Design the body of an optical encoder that sits on a motor's rear shaft end. Its rear face is the datum; angles are seen from behind, 0° to the right.

- Two 12 x 21 x 5 mm bearings with a 0.3 mm shim between their outer rings, bonded in, the front one starting 10 mm deep.
- On the rear face: a detector board on two 2.5 mm dowels, at (-11, -18.5) and (5.5, -22.8); and a 62 mm ring on two 1.9 mm pegs at 28.4 mm radius, 30° and 150°, with three M2.5 screws at 27.5 mm radius, from 90° every 120°, reaching 5.4 mm in.
- In front: a spring plate, 12.7 mm from the datum, on M3 screws at 20 mm radius, 0° and 180°. Its pads are 7 mm across.

The code disc runs 0.6 mm from the detector. Side load stays under 5 N, at up to 105 °C. Yearly need: 6,000.

The disc follows the bearings and the detector follows the rear face, with 0.6 mm between them. So the face and the bearing bore are cut in one chucking, and the dowel and peg holes are reamed. The blank is an A380 die casting, since feet, bosses and hub come free with the tool.

A 3 mm plate, 62 mm across, carries the optics. In front of it a 27 mm hub gives the bearings a wall of about 3 mm. The bore is 21.04 mm, leaving room for retaining compound, and stops at an 18.5 mm lip that touches only the outer ring.

Two feet, 7 mm wide, reach forward to 12.7 mm and take the M3 screws in blind threads. Under the M2.5 screws, bosses lengthen the thread to 6 mm, where the plate alone would give 3. Loads are a few newtons, so nothing here is sized by strength.

The model, in CadQuery:

```python
"""Encoder housing."""

from math import cos, radians, sin, tan
import cadquery as cq

PITCH = {2.5: 0.45, 3: 0.5, 4: 0.7, 5: 0.8, 6: 1.0, 8: 1.25}
PLAY = 0.04  # added to the bearing bore's diameter
LEAD_IN = 0.5
STOCK = 0.5  # on the machined faces of die castings
CORE_DRAFT = 3
FRONT_T = 13
FRAME_L = 120
FRAME_END = -FRONT_T - FRAME_L
ENCODER_BEARING = (12, 21, 5)
SPIGOT_L = 5
REAR_T = 6
REAR_X = FRAME_END - REAR_T
ENCODER_X, ENCODER_D, ENCODER_PLATE_T, ENCODER_HUB_D, ENCODER_HUB_H, ENCODER_LIP_D = -157, 62, 3, 27, 12, 18.5
ENCODER_SEAT_D = ENCODER_BEARING[1] + PLAY  # room for retaining compound
FOOT_R, FOOT_D, FOOT_THREAD = 20, 7, 6.6
SPRING_T = 0.3
TRACK_R = 18.5
RING_SCREW_R = 27.5
RING_SCREW_ANGLE = 90
RING_BOSS_D = 5.8
RING_THREAD = 6
RING_PEG_R = 28.4
RING_PEG_ANGLES = (30, 150)
RING_PEG_D = 2
DOWEL_D = 2.5
DOWEL_FIT = 0.02
DOWELS = ((-11, -TRACK_R), (5.5, -22.8))
POST_X = REAR_X - SPIGOT_L
FOOT_H = POST_X - SPRING_T - ENCODER_X


def lean(depth, angle):
    """How far a drafted wall moves over its depth."""
    return depth * tan(radians(angle))


def polar(radius, angle):
    return radius * cos(radians(angle)), radius * sin(radians(angle))


def section(points):
    """Half a section of a round piece, as (radius, z)."""
    return cq.Workplane("XZ").polyline(points).close()


def drill_depth(size, thread):
    return thread + 2 * PITCH[size]


def tapped(size, depth):
    """A blind tapped hole, down from z = 0, with its tap drill's run-on and point."""
    core, floor = (size - PITCH[size]) / 2, -drill_depth(size, depth)
    return section([(0, 0), (0, floor - 0.6 * core), (core, floor), (core, -depth), (size / 2, -depth), (size / 2, 0)]).revolve()


def encoder_housing_casting():
    rim, hub, seat, lip = ENCODER_D / 2, ENCODER_HUB_D / 2, ENCODER_BEARING[1] / 2 - STOCK, ENCODER_LIP_D / 2 - STOCK
    floor = STOCK - 2 * ENCODER_BEARING[2]
    feet = (
        cq.Workplane("XY", origin=(0, 0, -ENCODER_PLATE_T))
        .rarray(2 * FOOT_R - FOOT_D, 1, 2, 1)
        .slot2D(2 * FOOT_D + 1, FOOT_D + 1)
        .extrude(ENCODER_PLATE_T - FOOT_H - STOCK, taper=CORE_DRAFT)
    )
    bosses = (
        cq.Workplane("XY", origin=(0, 0, -ENCODER_PLATE_T))
        .polarArray(RING_SCREW_R, RING_SCREW_ANGLE, 360, 3)
        .circle(RING_BOSS_D / 2)
        .extrude(ENCODER_PLATE_T - RING_THREAD, taper=CORE_DRAFT)
    )
    body = (
        section([(0, -ENCODER_HUB_H), (hub, -ENCODER_HUB_H), (hub + lean(9, 2), -ENCODER_PLATE_T),
                 (rim - lean(3, CORE_DRAFT), -ENCODER_PLATE_T), (rim, STOCK), (0, STOCK)])
        .revolve()
        .edges("%CIRCLE")
        .edges(cq.selectors.RadiusNthSelector(1))  # the hub's root
        .fillet(1)
    )
    bore = section([(0, -FOOT_H - 1), (hub - 1, -FOOT_H - 1), (hub - 1.2, -ENCODER_HUB_H), (lip, -ENCODER_HUB_H), (lip - lean(3, 6), floor),
                    (seat - lean(10, CORE_DRAFT + 0.5), floor), (seat, STOCK), (0, STOCK)]).revolve()
    return body.union(feet).union(bosses).cut(bore)


rim, seat, lip, floor = ENCODER_D / 2 + 1, ENCODER_SEAT_D / 2, ENCODER_LIP_D / 2, -2 * ENCODER_BEARING[2]
machined = section([(lip, -FOOT_H), (rim, -FOOT_H), (rim, 0), (seat + LEAD_IN, 0), (seat, -LEAD_IN), (seat, floor), (lip, floor)]).revolve()
housing = (
    encoder_housing_casting()
    .intersect(machined)
    .copyWorkplane(cq.Workplane("XY"))
    .polarArray(RING_SCREW_R, RING_SCREW_ANGLE, 360, 3)
    .hole(2.5)
    .pushPoints([polar(RING_PEG_R, angle) for angle in RING_PEG_ANGLES])
    .hole(RING_PEG_D)
    .pushPoints(DOWELS)
    .hole(DOWEL_D - DOWEL_FIT)
)
foot_hole = tapped(3, FOOT_THREAD).rotate((0, 0, 0), (1, 0, 0), 180)
for x in (FOOT_R, -FOOT_R):
    housing = housing.cut(foot_hole.translate((x, 0, -FOOT_H)))

result = housing
```
